Two upright plates, 195 mm between their middles, hang a feeder's lift unit in front of its travelling saddle. One design serves both sides. Take x rearward from the lift plate's back and z up from the saddle's top.

- Lift plate: seat from z −137 to 493. Holes for M8 at z −112, 33, 178, 323, 468; for 6 mm dowels at −42 and 398.
- Saddle: seat from x 267 to 487. Holes for M8 at x 282, 344, 410, 462; for 6 mm dowels at 307 and 442.
- On the side: a chain bracket (M6 at x 69, z 168 and 212), cable guides (M5 at x 82 and 452, z 46; x 216, z 310) and an earth lead at the rear.

For a ram that hits its lower stop, allow 2.4 kN down on each plate at x 17. The carriage should be light. 24 a year.

The load hangs 250 mm in front of the saddle's edge, so each plate is a bracket with 600 N m at its toe. A triangle with a window suits that. The strut above the window and the bar below it, 56 mm high at the toe, work as a pair about 210 mm apart: 600,000 / 210 = 2.9 kN, or 3.4 MPa of thrust in the bar. The toe bears under the window, so the bar bends too. If it took the whole moment alone, it would see 600,000 / (15 · 56² / 6) = 77 MPa, under a third of the yield strength of 6061-T6. The window saves 1.4 kg.

The thickness comes from the edges. Screws enter them end-on, and 15 mm leaves 3.5 mm beside an M8 thread. The rearmost foot screw sees about 1.8 kN.

6061-T6 plate is laser-cut with stock on the two seating edges. These are then milled square to each other, tapped and reamed, because they set the ram upright. The dowels are pressed in here. Both plates stand the same way round, so one design fits left and right.

The model, in CadQuery:

```python
"""Cheek."""

import cadquery as cq

TUBE_Z = 1240  # cross tube over the floor
RAM_X = 180
RAIL_GROOVE = 1
BLOCK_POCKET = 1
PLATE_T = 20
LIFT_PLATE_Z = (TUBE_Z + 685, TUBE_Z + 1315)
SCREW_L = 590
SCREW_Z = TUBE_Z + 1295
TAIL_T = 20
SADDLE_X = (405, 645)
CHEEK_T = 15
CHEEK_BACK = 625
CHEEK_FOOT_SCREWS, CHEEK_FOOT_DOWELS = (420, 482, 548, 600), (445, 580)
CHEEK_FRONT_SCREWS = tuple(TUBE_Z + z for z in (710, 855, 1000, 1145, 1290))
CHEEK_FRONT_DOWELS = (TUBE_Z + 780, TUBE_Z + 1220)
BEAM = 200
BEAM_Z = TUBE_Z + 650
SEAT_T = 12
CHAIN_R = 100
TRAVEL_CHAIN, LIFT_CHAIN = (50, 42, 27, 32), (36, 32, 18, 24)  # end bracket's width, height and bore; the chain's diameter
LIFT_CHAIN_AT = (-26, 35)
LIFT_CHAIN_Z = TUBE_Z + 1012
TRAY_T = 2
CHAIN_BRACKET_SCREWS = 44
CHAIN_BRACKET_HOLES = 17
GUIDE_FOOT = 25
GUIDE_X = (220, 590)
GUIDE_RISER = (379, 310)
CHEEK_EARTH_Z = 25
PITCH = {5: 0.8, 8: 1.25}
CORE = {5: 4.2, 8: 6.8}
LEAD_IN = 0.5
RAIL = {25: dict(top=40), 20: dict(top=30)}
BEAM_TOP = BEAM_Z + BEAM / 2
SADDLE_Z = BEAM_TOP + SEAT_T + RAIL[25]["top"]
DECK_Z = SADDLE_Z + PLATE_T
LIFT_RAIL_X = RAM_X / 2 - RAIL_GROOVE
LIFT_PLATE_X = LIFT_RAIL_X + RAIL[20]["top"] - BLOCK_POCKET
CHEEK_X = LIFT_PLATE_X + PLATE_T
TAIL_Z = SCREW_Z - SCREW_L - TAIL_T
TRAY_Z = DECK_Z - 2 * CHAIN_R - TRAY_T
CHAIN_AXIS_Z = TRAY_Z + TRAY_T + TRAVEL_CHAIN[1] / 2


def tap(body, face, points, d, depth):
    """Blind threads; the tap drill goes three pitches further."""
    body = body.copyWorkplane(face).pushPoints(points).hole(d, depth)
    return body.copyWorkplane(face).pushPoints(points).hole(CORE[d], depth + 3 * PITCH[d])


def seat(body, face, points, d, depth):
    """Fitting bores, with a lead-in."""
    return body.copyWorkplane(face).pushPoints(points).cskHole(d, d + 2 * LEAD_IN, 90, depth)


FIXED_CHAIN_X = LIFT_CHAIN_AT[0] + 2 * CHAIN_R + LIFT_CHAIN[1] / 2
CHEEK_BRACKET_HOLES = [(FIXED_CHAIN_X + CHAIN_BRACKET_HOLES, LIFT_CHAIN_Z - DECK_Z + side * CHAIN_BRACKET_SCREWS / 2) for side in (-1, 1)]
GUIDE_HOLES = [*[(x, CHAIN_AXIS_Z + 2 * CHAIN_R - DECK_Z + GUIDE_FOOT) for x in GUIDE_X], (GUIDE_RISER[0] - GUIDE_FOOT, GUIDE_RISER[1])]


def cheek_blank():
    low, top, toe, back, front = TAIL_Z - DECK_Z, LIFT_PLATE_Z[1] - DECK_Z, SADDLE_X[0], CHEEK_BACK, CHEEK_X
    tail, heel, shoulder, crown = (front + 60, low), (toe - 45, 4), (back, 50), (front + 70, top)
    blank = (
        cq.Workplane("XY")
        .polyline([(front, low), tail, heel, (toe, 4), (toe, 0), (back, 0), shoulder, crown, (front, top)])
        .close()
        .extrude(CHEEK_T)
    )
    for x, y in (tail, heel, shoulder, crown):
        blank = blank.edges(cq.selectors.NearestToPointSelector((x, y, CHEEK_T / 2))).fillet(20)
    return blank


def cheek_window():
    return cq.Workplane("XY").polyline([(275, 60), (535, 60), (275, 335)]).close().extrude(CHEEK_T).edges("|Z").fillet(25)


def make_cheek():
    """x = 138 is the lift plate's back, and y runs up from the saddle's top; two dowels are pressed into each seating edge."""
    mid = CHEEK_T / 2
    side = cq.Workplane("XY", origin=(0, 0, CHEEK_T))
    back = cq.Workplane("YZ", origin=(CHEEK_BACK, 0, 0))
    foot = cq.Workplane("XZ")
    front = cq.Workplane("ZY", origin=(CHEEK_X, 0, 0))

    cheek = cheek_blank().cut(cheek_window())
    cheek = cheek.copyWorkplane(side).pushPoints(CHEEK_BRACKET_HOLES).hole(6)
    cheek = cheek.copyWorkplane(side).pushPoints(GUIDE_HOLES).hole(5)
    cheek = tap(cheek, back, [(CHEEK_EARTH_Z, mid)], 5, 10)  # earth point
    cheek = tap(cheek, foot, [(x, mid) for x in CHEEK_FOOT_SCREWS], 8, 21)
    cheek = tap(cheek, front, [(mid, z - DECK_Z) for z in CHEEK_FRONT_SCREWS], 8, 18)
    cheek = seat(cheek, foot, [(x, mid) for x in CHEEK_FOOT_DOWELS], 6, 12)
    cheek = seat(cheek, front, [(mid, z - DECK_Z) for z in CHEEK_FRONT_DOWELS], 6, 12)
    return cheek


result = make_cheek()
```
